Two steel legs of a folding grill cart need a common foot. The user also steps on it while lifting the cart open, and later tilts and pulls the folded grill by it.

Datum: the midpoint between the legs' lower ends, in the plane of the legs, which slopes at 52° to the floor.

- Legs: flat-oval tube, 40 mm high across that plane, 20 mm wide, 1.5 mm wall. The ends lie 163 mm to either side and point 20° outward.
- Floor: 27.5 mm beyond the ends, measured down the slope at the tubes' mid-height.
- Each tube has two 5 mm holes in its inner side, 71 and 105 mm from the end, for 6.3 mm thread-forming screws.

Loads: 150 N from the user's foot, 90 N up from the floor at each leg, and 70 N at the hand. It meets wet ground and sun. 30,000 a year.

One moulding can be the feet, the tread and the handle, so I make it in UV-stabilised PP-GF30 as a 2.5 mm shell, open below so that the mould needs no undercut there.

A spigot 20 mm long nearly fills the height of each tube's bore and takes the floor's load square to the legs' plane, 90 N × cos 52° = 55 N at each leg. The other part, 90 N × sin 52° = 71 N up the slope, goes through the screws and their seats, as the foot stops at least 0.3 mm short of the tube's end. That is about 35 N for each of the four screws, or 1.4 MPa on its seat, which is little. They also keep the legs from pulling out. Their seats are 4 mm thick with 6.8 mm holes, drilled in a jig after moulding because they lie across the mould's opening.

The feet continue past the tube ends and are cut off at 52°, so they lie flat on the floor and keep the steel off it.

A curved cross member joins the legs as the tread. Beyond it runs a second bar, about 27 mm wide, as the handle, with a gap of about 46 mm in the middle for the fingers. The upper edges are rounded to 5 mm for the hand. The corners inside them are rounded to 2.5 mm, as sharp ones would thin the shell there to about 1.5 mm, 1 mm less than its wall.

CAD program (FreeCAD, mm):

```python
"""Foot bridge.

The origin lies midway between the legs, in their plane, 525.3 mm up the slope from the brief's datum.
x runs down the slope, y toward the rear leg, and z upward, square to the legs' plane.
"""

import FreeCAD as App
import Part
from FreeCAD import Vector
from math import cos, radians, sin, tan

UP = Vector(0, 0, 1)
SIDES = (-1, 1)
WALL = 2.5
BIG_CLEAR = 6.8
TUBE_W = 20
WHEEL_R = 101.5
LEG_ANGLE = 52
WHEEL_ARM = 424
FOOT_LEG_Y = 114.5
FLARE_AT, FLARE_R, FLARE, FLARE_RUN = 370, 130, 20, 118
BRIDGE_SCREWS = (13, 47)
BRIDGE_SEAT = 4
SPIGOT_LENGTH, SPIGOT_HALF, SPIGOT_UNDER = 20, 5, -16.5  # the feet plug into the legs
COS, SIN = cos(radians(LEG_ANGLE)), sin(radians(LEG_ANGLE))
CROSS_Z = WHEEL_R + WHEEL_ARM * SIN

XY = App.Placement()
XZ = App.Placement(Vector(), App.Rotation(Vector(1, 0, 0), 90))
YZ = App.Placement(Vector(), App.Rotation(Vector(1, 1, 1), 120))


def chain(turns):
    """A closed wire through corners (one point) and arcs (three points)."""
    edges = []
    for turn, following in zip(turns, turns[1:] + turns[:1]):
        if len(turn) > 1:
            edges.append(Part.Arc(*turn).toShape())
        edges.append(Part.LineSegment(turn[-1], following[0]).toShape())
    return Part.Wire(edges)


def outline(corners, z, inset=0):
    """A polygon (x, y, corner radius) at height z, moved inward by inset."""
    points = [Vector(c[0], c[1], z) for c in corners]
    sense = 1 if sum(a.cross(b).z for a, b in zip(points, points[1:] + points[:1])) > 0 else -1
    turns = []
    for corner, before, point, after in zip(corners, points[-1:] + points, points, points[1:] + points[:1]):
        into, out = (point - before).normalize(), (after - point).normalize()
        point = point + UP.cross(into + out) * (sense * inset / (1 + into.dot(out)))
        if len(corner) < 3 or not corner[2]:
            turns.append([point])
            continue
        radius = max(corner[2] - inset * (1 if into.cross(out).z * sense > 0 else -1), 0.4)
        half = into.getAngle(out) / 2
        crown = point + (out - into).normalize() * (radius / cos(half) - radius)
        turns.append([point - into * (radius * tan(half)), crown, point + out * (radius * tan(half))])
    return chain(turns)


def whole(half):
    """A half outline with its mirror image in y."""
    return half + [(c[0], -c[1], *c[2:]) for c in reversed(half) if c[1]]


def oblong(x0, x1, y0, y1, radius=0):
    return [(x0, y0, radius), (x1, y0, radius), (x1, y1, radius), (x0, y1, radius)]


def placed(shape, plane):
    """A copy of a shape, carried from the origin to a plane."""
    shape = shape.copy()
    shape.Placement = plane * shape.Placement
    return shape


def prism(corners, start, end, draft=0, inset=0, plane=XY):
    """An outline extruded from start to end; draft narrows it on the way."""
    first = outline(corners, start, inset)
    if draft:
        last = outline(corners, end, inset + abs(end - start) * tan(radians(draft)))
        body = Part.makeLoft([first, last], True, True)
    else:
        body = Part.Face(first).extrude(Vector(0, 0, end - start))
    return placed(body, plane)


def flare(run, out=0):
    """A point beside the splayed end of the rear foot leg: along it and outward of its middle."""
    c, s = cos(radians(FLARE)), sin(radians(FLARE))
    return FLARE_AT + (FLARE_R - out) * s + run * c, FOOT_LEG_Y + FLARE_R - (FLARE_R - out) * c + run * s


BRIDGE_TOP, BRIDGE_UNDER = 21, -20
# The outer corners are wide enough for the upper edges' rounding to run round them, outside and inside
BRIDGE = whole([(430, 0, 500), (*flare(1, -10.2), 7), (*flare(FLARE_RUN + 0.3, -10.2), 1), (*flare(FLARE_RUN + 0.3, 12), 6),
                (*flare(185, 12), 6), (*flare(185, -31), 6), (*flare(62, -31), 16), (467, 0, 400)])


def round_top(body, top, radius):
    """Fillet all edges at the height top."""
    return body.makeFillet(radius, [e for e in body.Edges if abs(e.CenterOfMass.z - top) < 1e-4])


def bridge_body(inset):
    frame = prism(BRIDGE, BRIDGE_UNDER - inset, BRIDGE_TOP - inset, 1, inset)
    grab = prism(whole([(522, 0, 600), flare(88, -22), flare(116, -22), (548, 0, 600)]),
                 BRIDGE_UNDER - inset, BRIDGE_TOP - 2 - inset, 1, inset)
    frame = round_top(frame, BRIDGE_TOP - inset, 5 - inset)  # inside too, which keeps the wall's thickness
    grab = round_top(grab, BRIDGE_TOP - 2 - inset, 5 - inset)
    return frame.fuse(grab)


def bridge_underside():
    """The room under the bridge's cross members, and the floor."""
    floor = [((CROSS_Z + n * COS) / SIN, n) for n in (-40, 40)]
    return [prism(whole([flare(-30, -18), flare(30, -18)]), -30, -12, 3),
            prism(whole([flare(20, -18), flare(FLARE_RUN - 4, -18), flare(FLARE_RUN + 6, -40), flare(200, -50)]), -30, -1, 3),
            prism(whole([(455, 0), flare(50, -20), flare(70, -20), (490, 0)]), -30, 7, 3),
            prism([*floor, (700, 40), (700, -40)], -300, 300, plane=XZ)]


def bridge_seats():
    """On the leg's inner face at each screw: x along the leg, y inward."""
    seats = []
    for side in SIDES:
        for run in BRIDGE_SCREWS:
            x, y = flare(run, -TUBE_W / 2)
            seats.append(App.Placement(Vector(x, side * y, 0), App.Rotation(UP, 90 + side * (90 + FLARE))))
    return seats


def leg_ends():
    """At the lower end of each foot leg, with x along it."""
    x, y = flare(FLARE_RUN)
    return [App.Placement(Vector(x, side * y, 0), App.Rotation(UP, side * FLARE)) for side in SIDES]


def spigot_rooms():
    """The hollow of each spigot and the room under it."""
    plan = oblong(-SPIGOT_LENGTH, 7, -SPIGOT_HALF, SPIGOT_HALF, 3)
    rooms = []
    for end in leg_ends():
        rooms.append(prism(plan, SPIGOT_UNDER - 1, 15.5, 0.5, 2.3, end))
        rooms.append(prism(plan, SPIGOT_UNDER, BRIDGE_UNDER - 1, -3, -0.5, end))
    return rooms


def bridge_moulding():  # the foot handle is moulded on
    lower = [prism(oblong(-7.5, 7.5, -0.12, 2), BRIDGE_UNDER, 7, 0.5, plane=seat) for seat in bridge_seats()]
    upper = [prism(oblong(-7.5, 7.5, 2, BRIDGE_SEAT + 0.12), BRIDGE_TOP - 2, -7, 0.5, plane=seat) for seat in bridge_seats()]
    bore = prism(oblong(-8.35, 8.35, -18.35, 18.35, 8.3), -30, 10, plane=YZ)
    spigot = prism(oblong(-SPIGOT_LENGTH, 4, -SPIGOT_HALF, SPIGOT_HALF, 3), SPIGOT_UNDER, BRIDGE_TOP, 0.5).common(bore)
    spigots = [placed(spigot, end) for end in leg_ends()]
    shell = bridge_body(0).cut(bridge_body(WALL))
    return shell.fuse(lower + upper + spigots).cut(bridge_underside() + spigot_rooms())


screw = Part.makeCylinder(BIG_CLEAR / 2, BRIDGE_SEAT + 2, Vector(0, -1, 0), Vector(0, 1, 0))
bridge = bridge_moulding().cut([placed(screw, seat) for seat in bridge_seats()])

result = bridge.removeSplitter()
Part.show(result)
```
